- Keeps apart the two halves of a pool robot's brush, which turn separately and run against each other when the robot steers.
- Datum: the middle of the gap, on the brush's axis.
- The halves' flat end faces lie 4.5 mm to either side. Each has drain holes that begin 11.5 mm from the axis and must stay open.
- A fixed-length steel axle of 6 mm runs through; it is free to turn.
- Loads: only light end thrust from the brush, at up to 108 rpm each way.
- Sand and chlorinated water all round, never greased.
- 30,000 a year.

Two faces that turn against each other need a slippery ring between them. Acetal does that wet and unlubricated, and injection moulding makes it in one shot.

It is 8.7 mm long in a gap of 9, so the halves keep 0.3 mm of play and can't bind. At 16 mm across it stays well inside the drain holes. The bore is 6.2 mm, opening slightly to one end for draft, and runs freely on the axle.

A solid disc that thick would sink in the middle of its faces. I core it from both sides instead: a thin hub round the axle and a thin rim outside, joined by a web 2.4 mm thick. Hub and rim both reach the end faces. The rim steadies the ring against tilting, and the hollows between them keep the rubbing area small.

The model, in OpenSCAD:

```openscad
// Brush spacer.

$fn = 96;

BRUSH_X = 4.5;
AXLE_D = 6;

half = BRUSH_X - 0.15;
bore = AXLE_D / 2 + 0.1;
web = 1.2;
face = [[bore + 1.8, half], [bore + 1.9, web], [6.4, web], [6.5, half], [7.9, half]];

// A profile (r, z), to be revolved about z.
rotate_extrude()
    polygon(concat(
        [[bore, half]],
        face,
        [[8, 0]],
        [for (i = [len(face) - 1 : -1 : 0]) [face[i][0], -face[i][1]]],
        [[bore + 0.1, -half]]
    ));
```
